Two reflective sensors watch the face of a gear in a robot's drive, a quarter of a period apart, and this part must give them 16 equal states a turn. It sits on the pale nylon face of a 50-tooth wheel whose tooth roots lie on a 23.3 mm circle, round a small pinion 7.3 mm across the tips. Measured from that face, the driving pinion stands 0.5 mm proud at 11.85 mm from the axis, and another gear sweeps across at 0.8 mm; the wheel turns at up to 1,680 rpm near greased teeth, and the yearly need is 20,000.

Two sensors a quarter of a period apart give four states per period, so 16 states take four periods: four dark vanes with gaps of the same width. The gear's face is already pale, so only the dark part has to be added.

Black adhesive PET film, cut on a steel-rule die, does that at 0.2 mm thick. It leaves 0.6 mm under the gear that sweeps over it, where a thick moulded disc would touch.

The outside diameter is 22 mm. That stays inside the tooth roots and 0.85 mm clear of the driving pinion, which stands higher than the film.

A ring 10 mm across joins the vanes, so the disc is laid down as one piece with its angles right. Its 7.6 mm bore slips over the pinion with 0.15 mm all round and centres the disc as it is stuck on.

CAD program (build123d, mm):

```python
"""Encoder disc."""

import math
from functools import cache
from build123d import *

DISC_D, DISC_HUB_D, DISC_BORE, DISC_T, DISC_VANES = 22, 10, 7.6, 0.2, 4


def polar(at, radius, angle):
    return at[0] + radius * math.cos(math.radians(angle)), at[1] + radius * math.sin(math.radians(angle))


@cache
def make_encoder_disc():
    """Four dark vanes on the pale gear, with gaps as wide, give 16 states a turn."""
    with BuildPart() as disc:
        with BuildSketch():
            Circle(DISC_D / 2)
            with PolarLocations(0, DISC_VANES):
                Polygon((0, 0), polar((0, 0), DISC_D, 180 / DISC_VANES), polar((0, 0), DISC_D, 360 / DISC_VANES), align=None, mode=Mode.SUBTRACT)
            Circle(DISC_HUB_D / 2)
            Circle(DISC_BORE / 2, mode=Mode.SUBTRACT)
        extrude(amount=DISC_T)
    return disc.part


result = make_encoder_disc()
```
